Design the folded right wing of a toy peacock, a separate piece in its own colour that should cover most of the flank. With x forward, y up and z outward from the bird's middle plane, and the rear of two blind 3.1 mm holes in the body as origin, the front hole lies at (32, −8.5); both floors are at z = 13, the flank bulges to z = 20.6 between them, the body ends at x = −28, and a back cover's edge runs above from (−19, 8.5) to (22, 17.5). Children grip the bird here to pull it off its base with up to 20 N, and 100,000 right wings are needed a year.

The wing carries no mechanism, but it must survive a grip and hide how it is held. It is an open ABS shell, 81 mm long and 32 mm high, with a 1.8 mm wall, injection moulded with the feathers in the cavity and the inside in the core. Its rim lies in one plane, 18.3 mm from the bird's middle, so the parting is flat.

The shell arches 7 mm above that rim, which leaves the inside clear of the bulging flank. Two pegs, 3 mm at the tip, stand on the inside and are glued into the body. They bottom in their holes, so the pegs and not the curved flank set how far out the wing sits. Two pegs also stop it turning. They widen by 0.6 degrees a side for release, as the holes do, which keeps an even gap for glue.

Scales on the shoulder and long flight feathers toward the tip help to hide sink marks over the pegs and at the tip, whose last 9 mm or so are solid and up to 4 mm thick.

The part in build123d (millimetres):

```python
"""Wing right. The axes run as in the brief, but the rear hole lies at (-6, 57.5), and z = 0 is the rim, 18.3 out from the bird's middle plane."""

import functools
import math
from bisect import bisect
from itertools import accumulate
from build123d import *

SLIGHT = 0.6
WING_OUT, WING_WALL = 18.3, 1.8  # the wing's rim from the middle plane
WING = [(35, 57, 35, 53, 0.8, 2), (33, 63, 33, 47, 3, 2.1), (27, 68, 28, 42, 5, 2.1), (19, 69, 20, 38, 6.5, 2.1), (7, 68, 7, 37, 7, 2.1), (-6, 65, -7, 39, 6.5, 2.1),
        (-17, 62, -20, 43, 5.5, 2.1), (-27, 61, -31, 47, 4.5, 2.1), (-35, 61, -39, 50, 3.5, 2.1), (-42, 61, -44, 54, 2.4, 2), (-45, 59, -46, 57, 0.8, 2)]
WING_PEGS, PEG_D, WING_PEG_TO, WING_PEG_ROOTS = [(-6, 57.5), (26, 49)], 3, 13, (5, 4.2)


def ramp(v):
    """0 below 0, 1 above 1, and a smooth step between."""
    v = min(max(v, 0), 1)
    return v * v * (3 - 2 * v)


def even(rows, pitch, sizes=5):
    """Rows at even steps on smooth curves through the given ones, which they never overshoot."""
    steps = [math.sqrt(sum((v - u) ** 2 for u, v in zip(a[:sizes], b[:sizes])) / 2) for a, b in zip(rows, rows[1:])]
    rates = [[(v - u) / h for u, v in zip(a, b)] for a, b, h in zip(rows, rows[1:], steps)]
    slopes = [rates[0], *([2 * p * q / (p + q) if p * q > 0 else 0 for p, q in zip(a, b)] for a, b in zip(rates, rates[1:])), rates[-1]]
    run, out = [0, *accumulate(steps)], []
    count = max(2 * round(run[-1] / pitch / 2), 10)
    count += 1 if count in (18, 28) else -1  # through these numbers of sections a loft stays cubic, and doesn't ripple
    for i in range(count + 1):
        k = min(bisect(run, run[-1] * i / count) - 1, len(steps) - 1)
        h = steps[k]
        t = (run[-1] * i / count - run[k]) / h
        out.append([(1 + 2 * t) * (1 - t) ** 2 * a + t * (1 - t) ** 2 * h * p + t * t * (3 - 2 * t) * b + t * t * (t - 1) * h * q for a, b, p, q in zip(rows[k], rows[k + 1], slopes[k], slopes[k + 1])])
    return out


def oval(a, b, n, count, turn=math.pi):
    """Points at even steps round an oval of half axes a and b, from +a through the angle turn; n = 2 is an ellipse, more is fuller."""
    fine = [(a * math.cos(t) / r, b * math.sin(t) / r) for k in range(361) for t in [turn * k / 360] for r in [(abs(math.cos(t)) ** n + abs(math.sin(t)) ** n) ** (1 / n)]]
    run, points = [0, *accumulate(map(math.dist, fine, fine[1:]))], []
    for i in range(count + 1):
        k = min(bisect(run, run[-1] * i / count) - 1, 359)
        t = (run[-1] * i / count - run[k]) / (run[k + 1] - run[k])
        points.append(tuple(p + (q - p) * t for p, q in zip(fine[k], fine[k + 1])))
    return points


def curve(points):
    """A smooth open curve that follows the points."""
    spans = len(points) - 3
    return Edge.make_bspline(points, [0, 0, 0, *range(spans + 1), spans, spans, spans], 3)


def hoop(points):
    """A smooth closed curve that follows the points."""
    return Wire([Edge.make_bspline(points, list(range(len(points) + 1)), 3, periodic=True)])


def inset(rows, wall):
    """The rows of the room that lies a wall's thickness inside."""
    out = []
    for k, (ax, ay, bx, by, high, n) in enumerate(rows):
        p, q = rows[max(k - 1, 0)], rows[min(k + 1, len(rows) - 1)]
        across = Vector(bx - ax, by - ay).normalized()
        runs = Vector(q[0] - p[0], q[1] - p[1]), Vector(q[2] - p[2], q[3] - p[3])
        a, b = (wall / max(across.cross(run.normalized()).length, 0.6) for run in runs)
        lower = wall * min(math.hypot(1, (q[4] - p[4]) / ((runs[0] + runs[1]).length / 2)), 1.6)
        if math.dist((ax, ay), (bx, by)) > a + b + 2 and high > lower + 0.6:
            out.append((ax + across.X * a, ay + across.Y * a, bx - across.X * b, by - across.Y * b, high - lower, n))
    return out


def swell(rows, side=1, wall=0, relief=None, pitch=2.5, points=16, under=1):
    """A smooth solid that rises from z = 0 on that side, in arches between the two lines of its rows, and reaches under it.
    With wall: the room inside. side 0: both sides. relief(x, y) adds to its height. All of it has draft."""
    rows, sections = even(rows, pitch), []
    for ax, ay, bx, by, high, n in even(inset(rows, wall), pitch) if wall else rows:
        half = math.dist((ax, ay), (bx, by)) / 2
        lean = min(0.06, 0.3 * half / high)
        arch = [(u * (1 - lean * abs(w) / half), w) for u, w in oval(half, high, n, points * (1 if side else 2), math.pi * (1 if side else 2))]
        if side:
            arch = [(half + lean * under, -under), *arch, (-half - lean * under, -under)]
        spots = [((ax + bx) / 2 + (ax - bx) * u / half / 2, (ay + by) / 2 + (ay - by) * u / half / 2, w) for u, w in arch]
        spots = [(x, y, (side or 1) * (w + (relief(x, y) * (ramp(w / 3) - ramp(-w / 3) * (not side)) if relief else 0))) for x, y, w in spots]
        sections.append(Wire([curve(spots), Edge.make_line(spots[-1], spots[0])]) if side else hoop(spots[:-1]))
    return Solid.make_loft(sections)


def slab(x0, x1, y0, y1, z0, z1):
    return Solid.make_box(abs(x1 - x0), abs(y1 - y0), abs(z1 - z0), Plane((min(x0, x1), min(y0, y1), min(z0, z1))))


def half_space(z, side):
    """All that lies above (1) or below (-1) the height z."""
    return slab(-300, 300, -300, 300, z, z + 300 * side)


def peg(at, d, tip, root):
    """A peg with draft and a lead-in, d across near its tip."""
    way, r = math.copysign(1, root - tip), d / 2
    return Pos(*at) * turned([(0, tip), (r - 0.3, tip), (r, tip + 0.3 * way), (r + abs(root - tip) * math.tan(math.radians(SLIGHT)), root), (0, root)])


def turned(profile):
    """A solid of revolution about z from its corners (radius, z)."""
    return Solid.revolve(Face(Wire.make_polygon([(r, 0, z) for r, z in profile])), 360, Axis.Z)


def scales(along, across, length, width):
    """Overlapping round feathers that point along: 0 at a feather's root, 1 at its tip."""
    for row in (math.floor(along / length) - 1, math.floor(along / length)):
        u, v = along / length - row, (across / width + row / 2) % 1 - 0.5
        if u < 1 + 0.9 * math.sqrt(max(1 - 4 * v * v, 0)):
            return u / 1.9
    return 0


def quills(across, width):
    """Long feathers that lie side by side, each over the next."""
    return (across / width) % 1


def wing_feathers(x, y):
    """Scales on the shoulder, and flight feathers that run to the tip."""
    shoulder = ramp((x + 2) / 5)
    return 0.8 * (shoulder * scales(-x, y + 0.1 * x, 6, 7) + (1 - shoulder) * quills(math.degrees(math.atan2(y - 66, x + 72)), 5.5)) - 0.2


@functools.cache
def wing_form(side, wall=0):
    return swell(WING, side, wall, under=2, pitch=2) if wall else swell(WING, side, relief=wing_feathers, pitch=0.7, points=52)


side = 1

with BuildPart() as shell:
    add(wing_form(side))
    add(half_space(0, -side), mode=Mode.SUBTRACT)
    add(wing_form(side, WING_WALL), mode=Mode.SUBTRACT)
    add([peg(at, PEG_D, side * (WING_PEG_TO - WING_OUT), side * root) for at, root in zip(WING_PEGS, WING_PEG_ROOTS)])

result = shell.part
```
